Starboard wall of a 570 kg underwater vehicle, for 1,000 m; eight a year. Members with M8 threads meet its inner face. y runs aft from midships, z up; brackets give screws.

- Bow beam plate, 228×169, tapering from z 205 to 156 wide: y −705, z 146–315 (±25, ±75 at z 172; ±60 at 245, 298)
- Floor beams, 100×50: y ±150, ±400, top 200; y 680, top 305 (±25, 27.5 down)
- Thruster beams, 120×40: y −602, 588, z 605 (±35)
- Camera bar, 60×25: y −770, z 850 (±16)
- Shelves, z 940–965: y −870 to −240, out past the wall's bow edge at −830 (six, −770 to −345); 490–810 (530, 590, 730, 790)
- Saddles, 25 thick: y ±187.5, z 930–1150 (1000, 1090)
- Lamp bracket: y −760 (650, 685)
- Cover clips, M6: y ±134, ±166, z 1157; covers rest at 1170
- Tools, M10: y ±187.5, z 605, 915

The floor is z 130. The outside slides past guides.

A plate that floats costs no buoyancy, so this is 25 mm polypropylene, routed from both faces. It is 1,650 mm long and 1,040 mm high, from the floor to the covers' seat.

Screws alone would work loose in plastic under side loads. Each beam, bar, shelf and saddle therefore sits in a pocket 5 mm deep with 0.15 mm of clearance, and the pocket's edge carries the shear. Only the bow shelf's pocket is open, at the wall's bow edge: a knock on the bow pushes the shelf aft against the closed end, but its six screws alone keep it from sliding forward. The pockets leave 20 mm of plate for the screws to clamp. Square pockets have their corners run out, since a round cutter cannot leave them sharp.

The outside must slide past guides. All M8 and M6 screws are countersunk, and the M10 tool bolts lie in recesses 25 mm across and 10 mm deep, which swallow head and washer.

Eight windows with rounded corners take out plate between the members and let water and hands through.

The part in build123d (millimetres):

```python
"""Starboard side frame: the port one mirrored. x runs aft and y up; the inner face is at z = 0, the outer one at z = -PLATE."""

import functools
import math
from collections import namedtuple
from build123d import *

WHITE = "#e9e7dc plastic"
CLEAR = {3: 3.4, 4: 4.5, 5: 5.5, 6: 6.6, 8: 9, 10: 11, 12: 13.5}
X, Y, Z = Vector(1, 0, 0), Vector(0, 1, 0), Vector(0, 0, 1)
BASE = (Align.CENTER, Align.CENTER, Align.MIN)
FLOOR = 130
PLATE = 25
HOUSING, HOUSING_PLAY = 5, 0.15  # each cross member is let into the side frames
FRAME_TOP, FRAME_BOW, FRAME_STERN = 1170, -830, 820
BEAM_TOP = 200
BEAM_HEIGHT = 50
BEAM_WALL = 5
BEAM_WIDTH = 100
BOW_BEAM_WIDTH = 220
BOW_BEAM_Y, FLOOR_BEAMS = -705, ((-400, BEAM_TOP), (-150, BEAM_TOP), (150, BEAM_TOP), (400, BEAM_TOP), (680, 305))  # y, top
FLOOR_SCREWS = 25
END_PLATE_RISE = 115
BOW_SCREWS = [*[(y, -28) for y in (-75, -25, 25, 75)], *[(y, z) for y in (-60, 60) for z in (45, 98)]]  # from the middle of the bow beam's top
TOOL_BOLTS = (605, 915)  # heights of the sunk bolts beside the middle window
SHELF_Z = 940
SHELF_END = -240
BOW_SHELF_SCREWS = range(-770, -344, 85)
STERN_SHELF_SCREWS = (530, 590, 730, 790)
SADDLE_Y = 200
SADDLE_Z = 930
SADDLE_SCREWS = (1000, 1090)
BAR_Y, BAR_Z, BAR_WIDTH, BAR_SCREWS = -770, 850, 60, 16
LAMP_Y = -760
LAMP_Z = 710
LAMP_SCREWS = (25, 60)
VECTOR, THRUSTER_BEAM_Z, THRUSTER_BEAM, THRUSTER_BEAM_SCREWS = 38, 605, (120, 40), 35
BOW_DUCT = (355, -500)
STERN_DUCT = (300, 690)
POD_Z = 1150
COVER_CLIPS = (-150, 150)
CLIP_PAIR = 16
CLIP_DROP = 13
CLAMP_Z = 130


def polar(radius, angle):
    return radius * math.cos(math.radians(angle)), radius * math.sin(math.radians(angle))


def grid(xs, ys, z=0):
    return [(x, y, z) for x in xs for y in ys]


def both(size):
    return -size, size


def aim(point, z, x=None):
    """A frame at point, with its z (and x) along the given ways."""
    z = Vector(z).normalized()
    x = Vector(x) if x is not None else (X if abs(z.X) < 0.9 else Y)
    return Location(Plane(origin=Vector(point), x_dir=x - z * x.dot(z), z_dir=z))


def closed(bends, plane):
    """The face inside a run of corners (one point) and arcs (three points), facing as the plane does."""
    edges = []
    for bend, following in zip(bends, bends[1:] + bends[:1]):
        if len(bend) == 3:
            edges.append(Edge.make_three_point_arc(*bend))
        if (following[0] - bend[-1]).length > 1e-6:
            edges.append(Edge.make_line(bend[-1], following[0]))
    face = Face(Wire(edges))
    return plane * (face if face.normal_at().Z > 0 else -face)


def figure(corners, plane=Plane.XY):
    """A sketch through corners (x, y) or (x, y, radius)."""
    points, bends = [Vector(c[0], c[1]) for c in corners], []
    for k, (point, corner) in enumerate(zip(points, corners)):
        if len(corner) < 3:
            bends.append([point])
            continue
        a, b = (points[k - 1] - point).normalized(), (points[(k + 1) % len(points)] - point).normalized()
        half, radius = math.radians(a.get_angle(b)) / 2, corner[2]
        run = radius / math.tan(half)
        bends.append([point + a * run, point + (a + b).normalized() * (radius / math.sin(half) - radius), point + b * run])
    return closed(bends, plane)


def oblong(x0, x1, y0, y1, radius=0, plane=Plane.XY):
    return figure([(x, y, radius) if radius else (x, y) for x, y in ((x0, y0), (x1, y0), (x1, y1), (x0, y1))], plane)


def mirrored(half):
    """The corners of an outline that is symmetric about its y axis, from those of its right half."""
    return [*half, *[(-c[0], *c[1:]) for c in reversed(half) if c[0]]]


def drill(points, along, diameter, depth):
    with Locations(*[aim(point, along) for point in points]):
        Cylinder(diameter / 2, depth, align=BASE, mode=Mode.SUBTRACT)


def sink(points, along, size, depth):
    """Clearance holes for ISO 10642 screws."""
    drill(points, along, CLEAR[size], depth)
    with Locations(*[aim(point, along) for point in points]):
        Cone(1.12 * size, CLEAR[size] / 2, 1.12 * size - CLEAR[size] / 2, align=BASE, mode=Mode.SUBTRACT)


PIECES = {}


def listed(function, name, entry):
    maker = functools.cache(function)
    maker.piece = name or function.__name__.removeprefix("make_").replace("_", " ").capitalize()
    PIECES[maker.piece] = entry
    return maker


def made(material, finish, **more):
    return lambda function: listed(function, None, {"folder": function.__name__.removeprefix("make_"), "material": material, "finish": finish, **more})


NOSE_WAY = Vector(polar(1, VECTOR - 90))  # along a starboard bow thruster
BOW_CLAMP = Vector(-BOW_DUCT[0], BOW_DUCT[1]) + NOSE_WAY * CLAMP_Z
STERN_CLAMP = Vector(STERN_DUCT) + NOSE_WAY * CLAMP_Z
BEAM_SCREW_DROP = (BEAM_HEIGHT + BEAM_WALL) / 2
SHELF_MID, SADDLE_MID = SHELF_Z + PLATE / 2, SADDLE_Y - PLATE / 2
Member = namedtuple("Member", "length screws housing")  # its screws' length and places (y, z); its housing (y0, y1, z0, z1)


def floor_member(y, top):
    return Member(35, [(y + dy, top - BEAM_SCREW_DROP) for dy in both(FLOOR_SCREWS)], (y - BEAM_WIDTH / 2, y + BEAM_WIDTH / 2, top - BEAM_HEIGHT, top))


def centred_member(y, z, screws, width, height):
    return Member(35, [(y + dy, z) for dy in both(screws)], (y - width / 2, y + width / 2, z - height / 2, z + height / 2))


STERN_SHELF = (490, FRAME_STERN - 10)
MEMBERS = {
    "bow beam": Member(30, [(BOW_BEAM_Y + y, BEAM_TOP + z) for y, z in BOW_SCREWS], None),
    **{f"floor beam {k + 1}": floor_member(y, top) for k, (y, top) in enumerate(FLOOR_BEAMS)},
    **{f"{end} thruster bank": centred_member(clamp.Y, THRUSTER_BEAM_Z, THRUSTER_BEAM_SCREWS, *THRUSTER_BEAM) for end, clamp in (("bow", BOW_CLAMP), ("stern", STERN_CLAMP))},
    "camera bar": centred_member(BAR_Y, BAR_Z, BAR_SCREWS, BAR_WIDTH, PLATE),
    "bow shelf": Member(45, [(y, SHELF_MID) for y in BOW_SHELF_SCREWS], (FRAME_BOW - 12, SHELF_END, SHELF_Z, SHELF_Z + PLATE)),
    "stern shelf": Member(45, [(y, SHELF_MID) for y in STERN_SHELF_SCREWS], (*STERN_SHELF, SHELF_Z, SHELF_Z + PLATE)),
    **{f"saddle {k + 1}": Member(45, [(y, z) for z in SADDLE_SCREWS], (y - PLATE / 2, y + PLATE / 2, SADDLE_Z, POD_Z)) for k, y in enumerate(both(SADDLE_MID))},
}
LAMP_FIXINGS, TOOL_FIXINGS = [(LAMP_Y, LAMP_Z - z) for z in LAMP_SCREWS], [(y, z) for y in both(SADDLE_MID) for z in TOOL_BOLTS]
CLIP_FIXINGS, TOOL_RECESS = [(y + dy, FRAME_TOP - CLIP_DROP) for y in COVER_CLIPS for dy in both(CLIP_PAIR)], 10


def end_plate_outline(play=0):
    """About the middle of the bow beam's top."""
    half, radius = BOW_BEAM_WIDTH / 2 + 4 + play, 8 + play
    return figure(mirrored([(half, -BEAM_HEIGHT - 4 - play, radius), (half, 5, radius), (half - 36, END_PLATE_RISE + play, radius)]))


def housings():
    """The pockets in a side frame; a square one has its corners run out for the cutter."""
    pockets = [Pos(BOW_BEAM_Y, BEAM_TOP) * end_plate_outline(HOUSING_PLAY)]
    for y0, y1, z0, z1 in filter(None, (member.housing for member in MEMBERS.values())):
        with BuildSketch(mode=Mode.PRIVATE) as pocket:
            add(oblong(y0 - HOUSING_PLAY, y1 + HOUSING_PLAY, z0 - HOUSING_PLAY, z1 + HOUSING_PLAY))
            with Locations(*grid((y0 + 4.3, y1 - 4.3), (z0 + 4.3, z1 - 4.3))):
                Circle(6.5)
        pockets.append(pocket.sketch.face())
    return pockets


@made("PP", WHITE)
def make_port_side_frame():
    """Drawn flat: x aft, y up, the outer face at z = PLATE."""
    pockets = housings()
    with BuildPart() as part:
        extrude(figure([(FRAME_STERN, FLOOR, 70), (FRAME_STERN, FRAME_TOP, 30), (FRAME_BOW, FRAME_TOP, 70), (FRAME_BOW, 880, 400), (-765, 420, 150), (FRAME_BOW, 310, 120), (FRAME_BOW, FLOOR, 20)]), amount=PLATE)
        windows = [oblong(220, 735, 985, 1090, 22), oblong(-150, 140, 985, 1090, 22), oblong(-735, -235, 985, 1090, 22), oblong(225, 735, 655, 925, 25), oblong(-150, 140, 630, 925, 25),
                   figure([(-735, 920, 25), (-705, 650, 25), (-240, 650, 25), (-240, 920, 25)]),
                   figure([(735, 575, 25), (215, 575, 25), (200, 490, 40), (50, 455, 40), (50, 230, 20), (570, 230, 20), (570, 320, 15), (735, 320, 25)]),
                   figure([(-240, 570, 25), (-660, 570, 50), (-645, 310, 90), (-435, 295, 15), (-435, 225, 20), (-80, 225, 25), (-80, 455, 30), (-220, 475, 40)])]
        for window in windows:
            extrude(window, amount=PLATE, mode=Mode.SUBTRACT)
        for pocket in pockets:
            extrude(pocket, amount=HOUSING, dir=Z, mode=Mode.SUBTRACT)
        outside = lambda places: [(y, z, PLATE) for y, z in places]
        sink(outside(LAMP_FIXINGS + [place for member in MEMBERS.values() for place in member.screws]), -Z, 8, PLATE)
        sink(outside(CLIP_FIXINGS), -Z, 6, PLATE)
        drill(outside(TOOL_FIXINGS), -Z, CLEAR[10], PLATE)
        drill(outside(TOOL_FIXINGS), -Z, 25, TOOL_RECESS)
    return part.part


@made("PP", WHITE)
def make_starboard_side_frame():
    with BuildPart() as part:
        add(mirror(make_port_side_frame(), Plane.XY, mode=Mode.PRIVATE))
    return part.part


result = make_starboard_side_frame()
```
